A robot's battery, 340 wide, 250 deep and 200 mm high, weighs 26 kg. It must slide out at the rear on a carrier, with only two screws to undo. Positions are from the battery's middle; rear is positive.
- The carrier lies on a flat steel floor. Two fixed shoulder pins stand at x ±180, y −135 mm: shoulder 7 mm across, with 2 mm free under an 11 mm head.
- M5 threads are in the floor at x ±180, y 200 mm.
- Two straps, 30 mm wide, hold the battery down. Their feet end on M5 studs at x ±187, y ±55 mm.
- Frame legs leave 410 mm of width.
- Loads along the robot: a stop at 1 m/s² and a ramp of 1 in 12, together about 47 N.
- 20 a year.

47 N is little, so thin sheet does. 1.5 mm DC01 slips under the pins' heads with 0.5 mm to spare, and takes welded studs for the straps.

Two bends make a front and a rear lip, 25 mm high and 250.4 mm apart inside. They stop the battery from sliding, and both folds are simple and parallel.

Flat ears widen the tray to 395 mm under the strap feet, 7.5 mm clear of the legs on each side. From the ears two runners, 22 mm wide, reach forward and back. In front each ends in an open fork 8 mm wide that slides round its 7 mm pin, so nothing has to be undone there. At the rear each has a 6.6 mm hole, 75 mm behind the battery, where a driver reaches the screw from above.

The model, in CadQuery:

```python
"""Battery tray. It slides out at the rear with the battery strapped on."""

import cadquery as cq

SKIN = 1.5
BATTERY = (340, 250, 200)
BATTERY_Y = 270
STRAP_Y = (215, 325)
STRAP_W = 30
STRAP_FOOT = 26
TRAY_LIP = 25
RUNNER_X = 180
RUNNER_W = 22
RUNNER_Y = (125, 485)
TRAY_SCREW_Y = (135, 470)
TRAY_PIN = (7, 2)
CLEAR = {3: 3.4, 4: 4.5, 5: 5.5, 6: 6.6, 8: 9, 10: 11}


def folded(length, width, height, thickness, radius):
    """A sheet bent up along both sides. width: over the outside; radius: inside the bends."""
    inside = (
        cq.Workplane("XY", origin=(0, 0, thickness))
        .box(length, width - 2 * thickness, height, centered=(True, True, False))
        .edges("|X and <Z")
        .fillet(radius)
    )
    return (
        cq.Workplane("XY")
        .box(length, width, height, centered=(True, True, False))
        .edges("|X and <Z")
        .fillet(radius + thickness)
        .cut(inside)
    )


def tray_screws(y):
    return [(s * RUNNER_X, y) for s in (-1, 1)]


TRAY_EARS, TRAY_EARS_Y = (BATTERY[0] + 2 * (SKIN + STRAP_FOOT), STRAP_Y[1] - STRAP_Y[0] + STRAP_W), sum(STRAP_Y) / 2 - BATTERY_Y


def tray_wings():
    """Ears for the straps, and two runners: forked in front, screwed down at the rear."""
    ears = (
        cq.Workplane("XY")
        .center(0, TRAY_EARS_Y)
        .rect(*TRAY_EARS)
        .extrude(SKIN)
        .edges("|Z")
        .fillet(3)
    )
    runners = (
        cq.Workplane("XY")
        .pushPoints(tray_screws(sum(RUNNER_Y) / 2 - BATTERY_Y))
        .rect(RUNNER_W, RUNNER_Y[1] - RUNNER_Y[0])
        .extrude(SKIN)
        .edges("|Z")
        .fillet(3)
    )
    slot_w = TRAY_PIN[0] + 1
    forks = (
        cq.Workplane("XY")
        .pushPoints(tray_screws(RUNNER_Y[0] - BATTERY_Y))
        .slot2D(2 * (TRAY_SCREW_Y[0] - RUNNER_Y[0] + 1) + slot_w, slot_w, 90)
        .extrude(SKIN)
    )
    return ears.union(runners).cut(forks)


screw_holes = (
    cq.Workplane("XY")
    .pushPoints(tray_screws(TRAY_SCREW_Y[1] - BATTERY_Y))
    .circle(CLEAR[6] / 2)
    .extrude(SKIN)
)
tray = (
    folded(BATTERY[0] - 8, BATTERY[1] + 2 * (SKIN + 0.2), TRAY_LIP, SKIN, SKIN)
    .union(tray_wings())
    .cut(screw_holes)
)

result = tray
```
